- Upper floor of an indoor model rover: carries a controller, a sensor board, a small radio and the stop switch.
- Datum: rover centre line x 0, y rearward; heights from the tops of the three pillars it stands on.
- Pillars, threaded M3: (33,38.5), (33,104), (−35,105).
- Controller, 53.3 × 68.6 mm, from (−10,39): holes at (−7.5,93.6), (40.8,92.4), (−2.4,41.6), (25.6,41.6).
- Sensor board, 18 × 58 mm, from (−44.5,42): holes at (−35.5,61), (−35.5,96.5).
- Both boards take 2.2 × 6.5 mm tapping screws and have solder tails of up to 3 mm below.
- Radio, 14 × 19 mm, lies flat at (−19,84).
- Snap-in rocker switch at (−54,74), facing up: body 12.7 × 19 mm, the long side along y; its catches suit a 3 mm panel.
- Worst load: 20 N press on the switch.
- Needed: one a year.

The switch's catches fix the thickness at 3 mm, and I keep it over the whole deck. It prints flat on its underside in PLA, with nothing to support.

The main plate is 89 × 75 mm. A shelf 34 mm wide runs out 20 mm to the left for the switch, with a cut-out of 13.1 × 19.4 mm. That leaves 7.3 mm of plate at each end of the cut-out. If the whole 20 N lands on the outer edge, the moment is 20 × 13.1 = 262 N mm, and the two strips see about 12 MPa, which PLA carries. The switch lies outside the triangle of pillars, so the deck flexes a little under a press.

Bosses 5 mm high keep the boards' solder tails clear of the plate. Their 1.9 mm pilots run on into the plate and stop 1 mm above its underside, so the screws have depth to spare and the underside stays closed.

One pillar screw has to lie flush. The pillar at (33,104) stands under the controller, right below a tail of its USB socket's shell. An M3 pan head of 2.4 mm on a 0.5 mm washer would leave 5 − 2.9 = 2.1 mm there, so a 3 mm tail would strike it by 0.9 mm. This hole therefore has a 90° countersink, 6.8 mm wide at the top face, for a countersunk M3 × 8 screw that lies flush. The tail then clears it by 5 − 3 = 2 mm.

CAD program (OpenSCAD, mm):

```openscad
// Deck. Carries the upper boards, and on a shelf at the left the switch, which faces up.

$fn = 96;
eps = 0.01;

M3_HOLE = 3.4;
SMALL_PILOT = 1.9;
BOSS_D = 6;
UNO_HOLES = [[14, 2.5], [15.2, 50.8], [66, 7.6], [66, 35.6]];
DECK_X = [-44, 45];
DECK_Y = [35, 110];
DECK_T = 3;
DECK_BOSS = 5;
DECK_POSTS = [[33, 38.5], [33, 104], [-35, 105]];
UPPER_UNO = [-10, 107.6];
SWITCH_AT = [-54, 74];
SWITCH_SHELF = [20, 34];
SWITCH_CUTOUT = [13.1, 19.4];  // for a 19 x 13 snap-in rocker
SENSOR_AT = [-44.5, 42];
SENSOR_HOLES = [[9, 19], [9, 54.5]];
CORNER_R = 3;
SINK_R = 3.4;

// The Uno is turned a quarter clockwise, seen from above.
bosses = concat(
    [for (p = UNO_HOLES) UPPER_UNO + [p[1], -p[0]]],
    [for (p = SENSOR_HOLES) SENSOR_AT + p]
);

// Upright bosses, or holes, between two heights.
module rounds(d, zs, spots = [[0, 0]]) {
    for (p = spots)
        translate([p[0], p[1], zs[0]])
            cylinder(d = d, h = zs[1] - zs[0]);
}

module rounded_rectangle(size, r) {
    offset(r = r)
        square([size[0] - 2 * r, size[1] - 2 * r], center = true);
}

module outline() {
    difference() {
        union() {
            translate([(DECK_X[0] + DECK_X[1]) / 2, (DECK_Y[0] + DECK_Y[1]) / 2])
                rounded_rectangle([DECK_X[1] - DECK_X[0], DECK_Y[1] - DECK_Y[0]], CORNER_R);
            translate([DECK_X[0], SWITCH_AT[1]])
                rounded_rectangle([2 * SWITCH_SHELF[0], SWITCH_SHELF[1]], CORNER_R);
        }
        translate(SWITCH_AT)
            square(SWITCH_CUTOUT, center = true);
    }
}

module deck() {
    difference() {
        union() {
            linear_extrude(height = DECK_T)
                outline();
            rounds(BOSS_D - 1, [DECK_T - eps, DECK_T + DECK_BOSS], bosses);
        }
        rounds(SMALL_PILOT, [1, DECK_T + DECK_BOSS + eps], bosses);
        rounds(M3_HOLE, [-eps, DECK_T + eps], DECK_POSTS);

        // a flush screw, clear of the USB socket's solder tail
        sink_depth = SINK_R - M3_HOLE / 2;
        translate([DECK_POSTS[1][0], DECK_POSTS[1][1], DECK_T - sink_depth])
            cylinder(r1 = M3_HOLE / 2, r2 = SINK_R + eps, h = sink_depth + eps);
    }
}

deck();
```
